This bracket carries an action camera in its cradle on the top plate of a drone, and lets it tilt from level to 40° up. Take as origin the point on the plate under the tilt axis, x forward. The axis lies 26.3 mm up, on an M3 x 35 cross screw with a lock nut. The cradle's fin, 24 mm wide, turns on it. When level, the cradle's flat back stands 5.25 mm ahead of the axis; at 40°, the fin's flat tail lies level, 18.3 mm below it. M3 threads are ready at (29, ±16) and (3, ±6). The plate ends at x = 34 and is 41 mm wide there, and a battery pad begins at x = -16. A gap in the middle of the plate's front edge, 16 to 18 mm wide, reaches back to x = 25 for the flight camera below, and has to stay open. Camera and cradle weigh 138 g and pull with 13 N at most, 20 mm from the axis. Yearly need: 200.

The bracket has to hold an angle by friction and stop the cradle at both ends. At 200 a year I print it in PETG, base down, with six walls.

Two cheeks, 5 mm thick, take the fin between them. With the camera 40° up, its mass centre is about 42 mm high. A sideways 13 N there makes about 2.8 MPa at 8 mm height, just above the bridge, where each cheek is 19 mm long; PETG bears that easily, even between its layers. Holding 0.26 N m needs about 70 N of screw pull, with a coefficient of 0.3 on two faces at 6 mm radius, which an M3 screw gives easily. Pockets 2 mm deep take its head and keep the nut from turning.

The cheeks' front edges stand 5.25 mm ahead of the axis, so the level cradle lies flat against them. Behind, a bridge 8 mm high joins the cheeks and catches the fin's tail at 40°. The base is 2.8 mm thick, with four 3.4 mm holes. It widens to 41 mm at the front pair and is open between them.

The model, in FreeCAD:

```python
"""Cradle bracket. z = 0 on the top plate; the tilt axis is at x = 50, so x = 0 lies 50 mm behind the brief's origin. Level, the cradle lies against the cheeks; fully up, its fin lands on the bridge."""

import math

import FreeCAD as App
import Part
from FreeCAD import Vector

FOOT_H = 7
ARM_T = 6
DECK_T = 2
TOP_T = 2
BAY_H = 20
Z_ARM = FOOT_H
Z_DECK = Z_ARM + ARM_T
Z_BAY = Z_DECK + DECK_T
Z_TOP = Z_BAY + BAY_H
Z_ROOF = Z_TOP + TOP_T
M3_PRINTED = 3.4
M3_NUT_POCKET = 5.8
M3_HEAD_POCKET = 6
NOSE_POST = (79, 16)
BRACKET_SCREW = (53, 6)
TILT_X = 50
TILT_Z = 63.3
ACTION_X = 7.4
CRADLE_WALL = 2
CRADLE_PLAY = 0.15
FIN_W = 24
FIN_STOP = 18.3
CHEEK_T, BRACKET_T, BRACKET_X0, BRACKET_X1, BRACKET_W, BRIDGE_L = 5, 2.8, 37.5, 84, 41, 11
CRADLE_BACK = ACTION_X - CRADLE_PLAY - CRADLE_WALL
CHEEK_OUTLINE = [(38, 0, 0), (72, 0, 0), (72, 2.8, 0), (69, 5.2, 0), (TILT_X + CRADLE_BACK, 5.2, 0), (TILT_X + CRADLE_BACK, 31.5, 5), (46.5, 31.5, 4), (37.5, 12.5, 0), (35.8, 8.8, 0)]
CHEEK_POCKET = 2


def pair(x, y):
    """A place on the right side and its mirror on the left."""
    return [(x, -y), (x, y)]


def mirrored(half):
    """The whole outline from its left half."""
    return [*half, *[(x, -y, r) for x, y, r in reversed(half)]]


def rounded(corners):
    """A polygon from corners (x, y, radius)."""
    points = [Vector(x, y, 0) for x, y, r in corners]
    bends = []
    for i, (x, y, r) in enumerate(corners):
        p = points[i]
        if not r:
            bends.append((p,))
            continue
        u = (points[i - 1] - p).normalize()
        v = (points[(i + 1) % len(points)] - p).normalize()
        half = u.getAngle(v) / 2
        reach = r / math.tan(half)
        middle = p + (u + v).normalize() * (r / math.sin(half) - r)
        bends.append((p + u * reach, middle, p + v * reach))
    edges = []
    for i, bend in enumerate(bends):
        edges.append(Part.LineSegment(bends[i - 1][-1], bend[0]).toShape())
        if len(bend) == 3:
            edges.append(Part.Arc(*bend).toShape())
    return Part.Face(Part.Wire(edges))


def across(sketch, y):
    """A side view (x, z), set up at y."""
    return sketch.rotated(Vector(0, 0, 0), Vector(1, 0, 0), 90).translated(Vector(0, y, 0))


axis, outer = TILT_Z - Z_ROOF, FIN_W / 2 + CHEEK_T

plate = rounded(mirrored([(75, 8, 3), (BRACKET_X1, 9, 2), (BRACKET_X1, BRACKET_W / 2, 4), (74, BRACKET_W / 2, 2), (70, outer, 2), (BRACKET_X0, outer, 0)])).extrude(Vector(0, 0, BRACKET_T))
cheeks = [across(rounded(CHEEK_OUTLINE), y).extrude(Vector(0, -CHEEK_T, 0)) for y in (outer, -FIN_W / 2)]
bridge = Part.makeBox(BRIDGE_L, FIN_W, axis - FIN_STOP, Vector(BRACKET_X0, -FIN_W / 2, 0))
bracket = plate.multiFuse([*cheeks, bridge]).removeSplitter()

for x, y in [*pair(*NOSE_POST), *pair(*BRACKET_SCREW)]:
    bracket = bracket.cut(Part.makeCylinder(M3_PRINTED / 2, BRACKET_T, Vector(x, y, 0)))

tilt_hole = Part.makeCylinder(M3_PRINTED / 2, 2 * outer, Vector(TILT_X, -outer, axis), Vector(0, 1, 0))
head_pocket = Part.makeCylinder(M3_HEAD_POCKET / 2, CHEEK_POCKET, Vector(TILT_X, -outer, axis), Vector(0, 1, 0))
nut_r = M3_NUT_POCKET / 2 / math.cos(math.radians(30))
nut_corners = [Vector(TILT_X + nut_r * math.cos(math.radians(60 * i)), outer, axis + nut_r * math.sin(math.radians(60 * i))) for i in range(6)]
nut_pocket = Part.Face(Part.makePolygon([*nut_corners, nut_corners[0]])).extrude(Vector(0, -CHEEK_POCKET, 0))
for tool in (tilt_hole, head_pocket, nut_pocket):
    bracket = bracket.cut(tool)

result = bracket.removeSplitter()
Part.show(result)
```
